This white lever turns a window's gearbox and houses a push-button latch. Heights are from the sash, distances down from the pivot. It turns in a 12 mm bore, height 3.5 to 12, on a 0.8 mm washer. It holds a steel spindle, 6.95 mm square, with a 9 mm round head at height 24 to 29.5. It also carries a 1 mm steel washer, front face at 2.25, whose hole has four flats 10.1 mm apart. A wave washer, 1.05 mm high as fitted, lies between that washer and the bore's end.

The button, 13.4 x 20.6 mm, slides 3 mm at 16 down. Its stem, 2 x 5 mm, is at 10.5; two legs with eyes, 9.4 mm across, are at 22.8, with a 5 mm spring between them. The catch has 3.4 x 12.4 mm trunnions at 17 down, height 16, and a 9.5 mm nose; a 14 x 11.6 x 1.2 mm cover shuts it in. The grip takes 200 N at 80 down, turning or pulling, within 60 mm of the sash and with 35 mm finger room. Yearly need: 200,000.

Zinc is cast round the spindle, so the square drives without play and the round head cannot pull out. The casting is polished and powder coated, with its fits masked.

The head is cored from both sides. From the front come the button's pocket, a web that guides the stem and stops the button, and two hooks for the legs. From behind come the catch's chamber, open trunnion seats and a slot 10.1 mm wide, whose walls take the nose's side load.

The spigot is 11.9 mm across. It ends in a neck with four flats, which drive the steel washer and leave a shoulder for it. Four separate lugs are staked over the washer, because a full zinc ring would crack. Two pips hold the cover.

The grip's front lies 54 mm from the sash and its back 47 mm. A flute behind saves metal; a 200 N pull still gives only about 92 MPa. A scoop below the button makes room for the thumb.

CAD program (CadQuery, mm):

```python
"""Lever."""

import cadquery as cq
from math import cos, pi, radians, sin, tan

DRAFT = 1
CORE_DRAFT = 1.5
EDGE_R = 0.3
PLATE_W = 17
SEAT = 12
LUG_H = 2
HOLLOW_Z = 3.5
BUTTON_REAR = (-5.5, -17, -26.1, 13.4, 10.2, 2.3)
GAP = 0.8
BACK = SEAT + GAP
LEVER = [
    (8.1, 6, -32, 7.5, 16.6, 8.3, 2, 8.3),
    (8.5, BACK, -31.8, BACK, 16.6, 8.3, 2, 8.3),
    (8.3, 19.5, -31.6, 18, 16.6, 8.1, 2, 8.3),
    (6.6, 26.3, -31.3, 23, 16.6, 7.6, 2, 8.2),
    (3.1, 33, -31.1, 27.8, 16.6, 6.8, 2.1, 8),
    (-1.8, 38.9, -31.2, 32, 16.6, 5.8, 2.3, 7.6),
    (-8, 43.4, -31.7, 35.5, 16.6, 4.5, 2.6, 7),
    (-15.2, 46.4, -33, 38.5, 16.6, 3.5, 2.9, 6.2),
    (-22.4, 49.9, -35, 41, 16.6, 3, 3, 5.4),
    (-30, 52.6, -38.3, 43.2, 16.4, 3, 3, 4.5),
    (-39.5, 53.3, -43.8, 45, 16.2, 3, 3, 3.6),
    (-51.5, 53.7, -52.8, 46.2, 16.1, 3, 3, 3),
    (-65.5, 54, -65.5, 46.7, 15.8, 3, 3, 2.6),
    (-80.5, 54.1, -80.5, 46.9, 15.2, 3, 3, 2.5),
    (-95, 54, -95, 47, 14, 2.8, 3, 2.4),
    (-107.5, 53.7, -107.5, 47.2, 12.3, 2.6, 3, 2.2),
    (-116.7, 53.3, -116.7, 47.4, 10.6, 2.4, 3, 2),
    (-122.2, 53, -122.2, 47.6, 9.2, 2.2, 3, 2),
    (-125, 52.8, -125, 47.8, 8.2, 2, 3, 1.9),
    (-126.5, 52.4, -126.5, 48.3, 6.6, 1.7, 2.8, 1.6),
    (-127.2, 51.5, -127.2, 49.5, 3.2, 0.8, 2.4, 0.8),
]
SCOOP_R, SCOOP_Y, SCOOP_Z = 10, -23.3, 60.5  # thumb scoop under the button
FLUTE, FLUTE_Z = ((-32.8, 7, 2.4), (-117, 4.4, 1.8)), 50.2  # the grip is cored from behind: y, width and corner of each end
SPIGOT_D, FLATS = 11.9, 10  # four flats at its end drive the rivet washer and leave it a shoulder
STAKE_W, STAKE_H = 5.2, 1  # a lug on each flat is staked over that washer
RING_D = 14.8
RING_T = 1
WAVE_T = 0.8
WAVE_FITTED = 0.25
PAINT_ROOM = 0.2  # filled by the powder coat on the lever's back and on the faces round both ends of the bore
SHOULDER_Z = HOLLOW_Z - PAINT_ROOM - WAVE_FITTED - WAVE_T
STAKE_Z = SHOULDER_Z - RING_T
SQUARE, CORNERS, PROJECTION, POINT = 6.95, 9, 30 + LUG_H, 1.2
HEAD_Z, HEAD_TOP, HEAD_BEVEL = 24, 29.5, 2.5  # the round head that anchors it
STROKE = 3
CATCH_Y = -17
CATCH_Z = 16
PLAY = 0.2
TRUNNION_D = 3.4
TRUNNION_L = 12.4
TAIL_R = 1.2
SLOT_W, SLOT_TOP, SLOT_BOTTOM = 10.1, -19.8, -28.1  # the nose's slot, whose walls take the torque when the handle is forced
CHAMBER_W, CHAMBER_TOP, FLOOR_Z, LEDGE_Z, WEB_T, BULKHEAD = 5.9, -7.3, 34, 27, 3, 1.5
WEB_Z = CATCH_Z + STROKE + TAIL_R  # the tail rests against this web, and the button stops on it
HOOK, HOOK_W, HOOK_H, HOOK_LAND = 0.8, 1.9, 3.5, 1  # the two hooks that keep the button in
COVER_W, COVER_T, COVER_TOP, COVER_BOTTOM, COVER_R = 14, 1.2, -8.4, -20, 1
COVER_Z = CATCH_Z - TRUNNION_D / 2 - COVER_T
PIP_X = 4.3
PIP_Y = -13
PIP_D = 2.2
PIP_HEAD = 3.6
PIP_H = 0.6
BUTTON_PLAY = 0.2
STEM_Y = -10.5
STEM_W = 2.3
STEM_L = 5.3
LEG_X = 4.7
SPRING_ARM = 5.8
SPRING_Y = CATCH_Y - SPRING_ARM


def shield(sizes, grow=0):
    """The button's outline: a round top, bowed sides and a blunt foot."""
    top, waist, bottom, width, foot, corner = sizes
    half, toe = width / 2 + grow, (foot / 2 + 0.7 * grow, bottom - grow + foot / 18)
    right, left = (
        cq.Edge.makeTangentArc(cq.Vector(s * half, waist, 0), cq.Vector(0, -1, 0), cq.Vector(s * toe[0], toe[1], 0))
        for s in (1, -1)
    )
    crown = cq.Edge.makeSpline(
        [cq.Vector(half, waist, 0), cq.Vector(0, top + grow, 0), cq.Vector(-half, waist, 0)],
        tangents=[cq.Vector(0, 1.3, 0), cq.Vector(0, -1.3, 0)],
        scale=False,
    )
    end = cq.Edge.makeThreePointArc(
        cq.Vector(-toe[0], toe[1], 0), cq.Vector(0, bottom - grow, 0), cq.Vector(toe[0], toe[1], 0)
    )
    outline = cq.Wire.assembleEdges([crown, left, end, right])
    return cq.Sketch().face(outline).vertices("<Y").fillet(max(corner + grow, 0.4))


def shield_loft(z1, grow1, z2, grow2):
    """The button's outline, lofted from one height to another."""
    return (
        cq.Workplane(origin=(0, 0, z1))
        .placeSketch(
            shield(BUTTON_REAR, grow1),
            shield(BUTTON_REAR, grow2).moved(cq.Location(cq.Vector(0, 0, z2 - z1))),
        )
        .loft()
    )


def rounded(width, top, bottom, z, r):
    """A rounded rectangle at height z, between two values of y."""
    outline = cq.Sketch().rect(width, top - bottom).vertices().fillet(r)
    return cq.Workplane(origin=(0, (top + bottom) / 2, z)).placeSketch(outline)


def lever_section(y1, z1, y2, z2, width, front_depth, fullness, back_depth):
    """Flat sides between a crowned front and a rounded back."""
    front, back = cq.Vector(0, y1, z1), cq.Vector(0, y2, z2)
    way, step, ends = (back - front).normalized(), pi / 12, []
    turns = [(cos(k * step), sin(k * step)) for k in range(13)]
    for apex, half, depth, n in ((front, width / 2, way * front_depth, fullness), (back, -width / 2, way * -back_depth, 2.1)):
        points = [
            apex + depth + (cq.Vector(half * c, 0, 0) - depth * s) * (abs(c) ** n + abs(s) ** n) ** (-1 / n)
            for c, s in turns
        ]
        ends.append(
            cq.Edge.makeSpline(points, tangents=[depth * -step, depth * step], parameters=list(range(13)), scale=False)
        )
    return cq.Wire.assembleEdges([
        ends[0],
        cq.Edge.makeLine(ends[0].endPoint(), ends[1].startPoint()),
        ends[1],
        cq.Edge.makeLine(ends[1].endPoint(), ends[0].startPoint()),
    ])


def smoothed(rows):
    """The rows, with one more on the curve between each two."""
    before, after = ([3 * a - 3 * b + c for a, b, c in zip(*end)] for end in (rows[:3], rows[:-4:-1]))
    padded, out = [before, *rows, after], [rows[0]]
    for k, row in enumerate(rows[1:]):
        out += [[(9 * (b + c) - a - d) / 16 for a, b, c, d in zip(*padded[k:k + 4])], row]
    return out


def flute():
    """The hollow in the back of the grip."""
    (y1, w1, r1), (y2, w2, r2) = FLUTE
    plan = (
        cq.Sketch()
        .polygon([(w1 / 2, y1), (-w1 / 2, y1), (-w2 / 2, y2), (w2 / 2, y2), (w1 / 2, y1)])
        .vertices(">Y").fillet(r1)
        .reset()
        .vertices("<Y").fillet(r2)
        .reset()
    )
    return (
        cq.Workplane(origin=(0, 0, FLUTE_Z))
        .placeSketch(plan)
        .extrude(-18, taper=-2 * DRAFT)
        .faces(">Z").edges().fillet(1.5)
    )


def front_room(top, bottom, width, z, grow):
    """A room from height z up to the pocket's floor, kept within the button's outline."""
    lean = (FLOOR_Z - z) * tan(radians(CORE_DRAFT))
    return (
        rounded(width, top, bottom, z, EDGE_R)
        .extrude(FLOOR_Z - z, taper=-CORE_DRAFT)
        .intersect(shield_loft(z, grow - lean, FLOOR_Z, grow))
    )


def front_core():
    """Under the button's pocket: a well over the web, and a bay for spring and legs."""
    well = front_room(0, SLOT_TOP + BULKHEAD, PLATE_W, WEB_Z + WEB_T, -0.2).faces("<Z").edges().fillet(EDGE_R)
    bay = front_room(SLOT_TOP - 0.25, SLOT_BOTTOM, 2 * LEG_X + PLAY, LEDGE_Z, 0.1)
    # the stem's guide
    guide = rounded(STEM_W, STEM_Y + STEM_L / 2, STEM_Y - STEM_L / 2, WEB_Z, EDGE_R).extrude(WEB_T, taper=-CORE_DRAFT)
    # the hooks, with a long lead-in
    hook = (
        cq.Workplane("XZ", origin=(LEG_X - 0.1, SPRING_Y, LEDGE_Z))
        .polyline([(-HOOK, 0), (0.5, 0), (0.5, HOOK_H), (-HOOK, HOOK_LAND)])
        .close()
        .extrude(HOOK_W / 2, both=True)
    )
    bay = bay.cut(hook).cut(hook.mirror("YZ", (0, 0, 0)))
    return well.union(guide).union(bay)


def back_core():
    """The room for the catch's tail and nose, the seats for its trunnions, and the recess for the cover that closes them."""
    chamber = (
        rounded(CHAMBER_W, CHAMBER_TOP, SPRING_Y, BACK, 0.6)
        .extrude(WEB_Z - BACK, taper=DRAFT)
        .faces(">Z").edges().fillet(EDGE_R)
    )
    slot = rounded(SLOT_W, SLOT_TOP, SLOT_BOTTOM, BACK, 0.6).extrude(LEDGE_Z - BACK, taper=DRAFT)
    r, h = (TRUNNION_D + PLAY / 2) / 2, CATCH_Z - BACK
    seats = (
        cq.Workplane("YZ", origin=(0, CATCH_Y, BACK))
        .moveTo(-r, 0)
        .lineTo(-r, h)
        .threePointArc((0, h + r), (r, h))
        .lineTo(r, 0)
        .close()
        .extrude(TRUNNION_L / 2 + 2 * PLAY, both=True)
    )
    recess = (
        rounded(COVER_W + 2 * 0.15, COVER_TOP + 0.15, COVER_BOTTOM - 0.15, BACK, COVER_R + 0.15)
        .extrude(COVER_Z + COVER_T - BACK)
    )
    return chamber.union(slot).union(seats).union(recess)


def rim(body, tool):
    """The edges of the body where the tool has broken through its surface."""
    shape = tool.val()

    def lies_on(edge, other):
        return cq.Vertex.makeVertex(*edge.positionAt(0.5).toTuple()).distance(other) < 0.01

    return body.edges().filter(
        lambda e: lies_on(e, shape) and not any(lies_on(e, own) for own in shape.Edges())
    )


def lever_body():
    """The lever, without the room for its spindle and the ends that are staked over."""
    blank = cq.Solid.makeLoft([lever_section(*row) for row in smoothed(smoothed(LEVER))])
    lever = (
        cq.Workplane(obj=blank)
        .cut(cq.Workplane().box(4 * PLATE_W, 150, BACK, centered=(True, True, False)))
        .faces("<Z").edges().fillet(EDGE_R)
    )
    scoop = cq.Workplane("YZ", origin=(-PLATE_W, SCOOP_Y, SCOOP_Z)).circle(SCOOP_R).extrude(2 * PLATE_W)
    # the button's pocket, the rooms behind it and the pips that hold the cover
    pocket = shield_loft(FLOOR_Z, BUTTON_PLAY, FLOOR_Z + 21, BUTTON_PLAY + 0.45)
    for tool, r in ((flute(), 0.8), (scoop, 1.5), (pocket, EDGE_R)):
        lever = rim(lever.cut(tool), tool).fillet(r)
    lever = lever.cut(front_core()).cut(back_core()).union(pips(PIP_D).extrude(COVER_T))
    # the spigot, and its neck for the rivet washer
    spigot = cq.Workplane(origin=(0, 0, SHOULDER_Z)).circle(SPIGOT_D / 2).extrude(BACK - SHOULDER_Z)
    neck = (
        cq.Workplane(origin=(0, 0, SHOULDER_Z))
        .placeSketch(cq.Sketch().circle(SPIGOT_D / 2).rect(FLATS, FLATS, mode="i"))
        .extrude(-RING_T)
    )
    return (
        lever.union(spigot)
        .edges(cq.selectors.NearestToPointSelector((0, 0, BACK))).fillet(EDGE_R)
        .union(neck)
    )


def pips(d):
    return cq.Workplane(origin=(0, PIP_Y, COVER_Z)).pushPoints([(-PIP_X, 0), (PIP_X, 0)]).circle(d / 2)


def stakes():
    """The four lugs on the spigot's end, which stand on the spindle's flats, as spread over the rivet washer."""
    plan = (
        cq.Sketch()
        .rect(RING_D, STAKE_W)
        .rect(STAKE_W, RING_D)
        .circle(SPIGOT_D / 2, mode="i")
        .rect(SQUARE, SQUARE, mode="s")
    )
    return cq.Workplane(origin=(0, 0, STAKE_Z)).placeSketch(plan).extrude(-STAKE_H)


def spindle_profile(end):
    r = CORNERS / 2
    return [(0, end), (r - POINT, end), (r, end + POINT), (r, HEAD_TOP - HEAD_BEVEL), (r - HEAD_BEVEL, HEAD_TOP), (0, HEAD_TOP)]


def make_spindle():
    # The square is extruded from round wire, as 7 mm square bar is not stocked, so its corners are blunt
    bar = cq.Workplane("XZ").polyline(spindle_profile(-PROJECTION)).close().revolve(360, (0, 0, 0), (0, 1, 0))
    # The die's lead-in under the head is left out
    die = cq.Workplane(origin=(0, 0, HEAD_Z)).circle(CORNERS).rect(SQUARE, SQUARE).extrude(-HEAD_Z - PROJECTION)
    return bar.cut(die)


result = (
    lever_body()
    .union(stakes())
    .union(pips(PIP_HEAD).extrude(-PIP_H, taper=30))
    .cut(make_spindle())
)
```
